A chip on a server card gives off 7 W through its flat top, 20 x 13 mm. An aluminium heat sink with a flat base sits above it, held by two springs that press with about 12 N in total. Design what goes between the two.

It must take up small errors in flatness and tilt, cost no more than 6 K between chip and sink, and stay on the sink while the sink is carried to the board and fitted. Air around it reaches 55 °C and the chip may run above 100 °C, continuously for years. We need 20,000 a year.

Grease would conduct well, but it does not stay put on a sink that is handled before fitting. A soft silicone sheet, ceramic-filled to 3 W/mK and with one adhesive face, travels with the sink and stands the heat.

It covers the 20 x 13 mm chip top but for the rounded corners, since a smaller area raises the temperature drop. At 0.5 mm thick the drop is 7 x 0.0005 / (3 x 0.00026) = 4.5 K, inside the 6 K allowed. A 1 mm sheet would take 9 K.

The springs press it with 12 N / 260 mm² = 0.046 MPa, enough to squeeze it by about a tenth, so it beds on both faces.

It is cut from the roll with a steel-rule die. The corners have a 1 mm radius, which a bent rule can follow.

The model, in FreeCAD:

```python
"""Thermal pad."""

import FreeCAD as App
import Part
from FreeCAD import Vector

CHIP_L = 20
CHIP_W = 13
PAD_T, PAD_R = 0.5, 1

pad = Part.makeBox(CHIP_L, CHIP_W, PAD_T, Vector(-CHIP_L / 2, -CHIP_W / 2, 0))
corners = [e for e in pad.Edges if abs(e.tangentAt(e.FirstParameter).z) > 0.99]
result = pad.makeFillet(PAD_R, corners)

Part.show(result)
```
